Inside a robot joint the motor shaft's rear bearing needs a carrier that also holds the brake and passes a drive board's heat to the housing; 2,000 a year. From the housing's deck, z = 0, the carrier enters a 70 mm bore and is held by six M3 studs at 50 mm radius, at 34°, 90°, 146°, 214°, 270° and 326°. The 37 × 7 mm bearing lies from z = −7 to 0, pushed inward by a wave washer 1 mm high at work; motor windings, 52 mm across inside, reach up to −3; the 56 mm brake seats at +3 with three M3 screws on a 49 mm circle, at 60°, 180° and 300°, and gives 1.2 N m; a heat block stands at +5 on two M2.5 screws at x = ±4, y = −31.6. Motor leads and wires come up near 0°.

One turned piece of 6061 keeps bearing, pilot and brake seat on one axis and conducts heat well.

Its pilot is 69.96 mm across, for 0.04 mm play in the bore, and stops 1 mm above the windings. A 43 mm hub dips inside them to hold the bearing. The bearing's seat has 0.01 mm play, so the washer can slide the ring and take up its clearance. A 2 mm floor backs the washer and, on its other side, lies level with the brake's seat.

The brake sits in a 2 mm recess that centres it. Its screws see only 1.2 / 0.0245 / 3 = 16 N each.

Outside a 74 mm disc, the plate is milled down to six arms, 6.5 mm wide and 5 mm thick, one to each stud. The gaps let leads and wires past; one of the two widest, 68°, faces them.

The model, in CadQuery:

```python
"""Shoulder bearing support plate. Here the housing's deck is at z = 5, not 0; +z points to the brake."""

import math
import cadquery as cq

PLAY, SLIP = 0.04, 0.01  # come off pilots, spigots and bonded seats; play of a bearing's ring that slides
LEAD_IN = 0.4
WAVE_WASHER_HEIGHT = 1
PITCH = 0.45
CLEARANCE = 3.4
HEAT_SCREW, HEAT_SCREW_LENGTH, HEAT_SCREW_CIRCLE = 2.5, 12, 8
HEAT_SCREW_SEAT = 8.2

post_r, post_angles = 50, (34, 90, 146, 214, 270, 326)
rear_d, rear_width = 37, 7
stator, winding = 70, 5
plate_floor, brake = 2, 56
brake_screw, brake_screw_circle = 3, 49
post_flats = 5.5

# stations along the axis, from the output to the cap
z_rear_bearing = -2
z_pilot = z_rear_bearing + winding
z_deck = z_pilot + 2
z_brake = z_rear_bearing + rear_width + WAVE_WASHER_HEIGHT + plate_floor
z_posts = z_brake + 2


def polar(r, angle):
    return (r * math.cos(math.radians(angle)), r * math.sin(math.radians(angle)))


def spider(hub_r, width, root):
    """A disc with an arm to each post."""
    outline = cq.Workplane("XY").circle(hub_r).extrude(2 * z_posts, both=True)
    for angle in post_angles:
        arm = (
            cq.Workplane("XY")
            .center(*polar(post_r / 2, angle))
            .slot2D(post_r + width, width, angle)
            .extrude(2 * z_posts, both=True)
        )
        outline = outline.union(arm)
    return (
        outline.edges("|Z")
        .filter(lambda e: abs(math.hypot(e.Center().x, e.Center().y) - hub_r) < 0.01 and abs(e.Center().y) > 0.01)
        .fillet(root)
    )


r, pilot, floor = post_r + 3.5, stator / 2 - PLAY / 2, z_brake - plate_floor
seat, hub, bore = (rear_d + SLIP) / 2, rear_d / 2 + 3, rear_d / 2 - 2.5

plate = (
    cq.Workplane("XZ")
    .polyline([
        (seat, z_rear_bearing + LEAD_IN),
        (seat + LEAD_IN, z_rear_bearing),
        (hub, z_rear_bearing),
        (hub, z_pilot),
        (pilot - LEAD_IN, z_pilot),
        (pilot, z_pilot + LEAD_IN),
        (pilot, z_deck),
        (r, z_deck),
        (r, z_posts),
        (brake / 2 + LEAD_IN, z_posts),
        (brake / 2, z_posts - LEAD_IN),
        (brake / 2, z_brake),
        (bore, z_brake),
        (bore, floor),
        (seat, floor),
    ])
    .close()
    .revolve(360, (0, 0), (0, 1))
    .intersect(spider(stator / 2 + 2, post_flats + 1, 4.5))
)

top = cq.Workplane("XY", origin=(0, 0, z_posts))
brake_seat = cq.Workplane("XY", origin=(0, 0, z_brake))

# posts
plate = plate.copyWorkplane(top).pushPoints([polar(post_r, a) for a in post_angles]).hole(CLEARANCE)

# brake screws
plate = (
    plate.copyWorkplane(brake_seat)
    .pushPoints([polar(brake_screw_circle / 2, a) for a in (60, 180, 300)])
    .hole(brake_screw)
)

# heat block screws
heat_screw_seats = [(side * HEAT_SCREW_CIRCLE / 2, -brake / 2 - 3.6) for side in (-1, 1)]
thread_depth = HEAT_SCREW_LENGTH - HEAT_SCREW_SEAT + 0.7
plate = plate.copyWorkplane(top).pushPoints(heat_screw_seats).hole(HEAT_SCREW, thread_depth)
plate = (
    plate.copyWorkplane(top)
    .pushPoints(heat_screw_seats)
    .hole(HEAT_SCREW - PITCH, thread_depth + 1.6 * PITCH)
)

result = plate
```
